During traction on both legs, the patient's pelvis bears against a padded upright post. This is the stiff core inside the padding. Heights are from the plate on which it stands.
- A fixed stub, 43.6 mm in diameter, rises 66 mm inside it.
- Padding: a foam roll with a 49 mm bore, from 68 to 320 mm. It should grip the core and stand above its top.
- A ribbed plug for a 44 mm bore closes the top. Its rim is 50 mm wide and 3 mm thick.
- Load: 1,200 N sideways, taken at 194 mm.
- Staff lift the post off by hand, straight up, between steps of the operation.
- 100 a year.

The stub and the plug ask for a 44 mm bore, and the foam for an outside a little over 49 mm. A drawn tube of 50 x 3 mm gives both without any turning. The bore clears the stub by 0.4 mm, enough to lift off freely, and the foam is stretched by 1 mm and grips.

The highest bending is where the stub ends: 1,200 N x 128 mm = 154 N m. The tube's section modulus is 4,900 mm3, so it sees 31 MPa, far below what 6061 bears.

I saw it to 310 mm. With the plug's rim on top it ends 7 mm below the roll's end, so the patient meets only foam.

The part in CadQuery (millimetres):

```python
"""Perineal core."""

import cadquery as cq

CUSHION_T = 68
PERINEAL_H = 252
CORE_D = 50
CORE_WALL = 3

CORE_L = CUSHION_T + PERINEAL_H - 10

result = (
    cq.Workplane("XY")
    .circle(CORE_D / 2)
    .circle(CORE_D / 2 - CORE_WALL)
    .extrude(CORE_L)
)
```
